- Job: carries the stirrer motor of a benchtop bioreactor, and the housing over its magnet disc.
- Datum: motor axis and the table's underside, which is the motor's seat.
- Motor below: NEMA 34, 86 mm square, pilot 73 mm across and 2 mm high. Four M5 x 16 screws on a 69.6 mm square come up through its 9 mm flange, with 0.6 mm washers.
- Housing above: a ring 110 mm across with a 73 mm spigot, 3 mm long. Four M4 screws at 48 mm radius, on the two centre lines, pull it down from below; their heads are 7 mm across.
- Supports: four 10 mm legs at ±53 mm both ways, tapped M5 on top.
- Room: 170 mm square, between pillars.
- Loads: 2.4 kg of motor, 3 N m peak torque.
- Wet laboratory, alcohol wipes; 150 a year.

Motor and housing must share one axis, so a single 73.1 mm bore takes both spigots. They fill 5 mm of its depth, and a 10 mm plate keeps them apart.

The plate is 304 stainless, for the wet surroundings. It is laser-cut, and the bore, threads and countersinks are machined afterwards. The motor's screws reach 16 - 9 - 0.6 = 6.4 mm into threads cut straight in the plate, so no nuts are needed under the housing.

The housing's screws pass through 4.5 mm holes. At 48 mm radius their heads start 44.5 mm from the axis, 1.5 mm outside the motor's flange. The leg screws are countersunk, so the top stays flat for wiping. A 122 mm square leaves 2.4 mm outside their 11.2 mm heads, and stays well inside the room between the pillars.

CAD program (build123d, mm):

```python
"""Motor table."""

from build123d import *

CLEAR = {3: 3.4, 4: 4.5, 5: 5.5, 6: 6.6}
SINK = 2.24  # head of an ISO 10642 screw, in diameters
LEGS = [(x, y) for y in (-53, 53) for x in (-53, 53)]
TABLE_T = 10
TABLE_W = 122
TABLE_R = 5
SERVO_PITCH = 69.6
SERVO_PILOT = 73
SERVO_HOLES = [(x * SERVO_PITCH / 2, y * SERVO_PITCH / 2) for x in (-1, 1) for y in (-1, 1)]
SPIGOT_PLAY = 0.1
PILOT_BORE = SERVO_PILOT + SPIGOT_PLAY
CAP_SCREWS = [(48, 0), (0, 48), (-48, 0), (0, -48)]
HIGH = (Align.CENTER, Align.CENTER, Align.MAX)
CUT = Mode.SUBTRACT


def bore(d, depth):
    Cylinder(d / 2, depth, align=HIGH, mode=CUT)


def countersunk(d, depth):
    bore(CLEAR[d], depth)
    Cone(0, SINK * d / 2, SINK * d / 2, align=HIGH, mode=CUT)


def holes(d, places):
    with Locations(*places):
        Circle(d / 2, mode=CUT)


with BuildPart() as table:
    with BuildSketch():
        RectangleRounded(TABLE_W, TABLE_W, TABLE_R)
        Circle(PILOT_BORE / 2, mode=CUT)
        holes(5, SERVO_HOLES)  # M5
        holes(CLEAR[4], CAP_SCREWS)
    extrude(amount=TABLE_T)
    with Locations(*[(x, y, TABLE_T) for x, y in LEGS]):
        countersunk(5, TABLE_T)

result = table.part
```
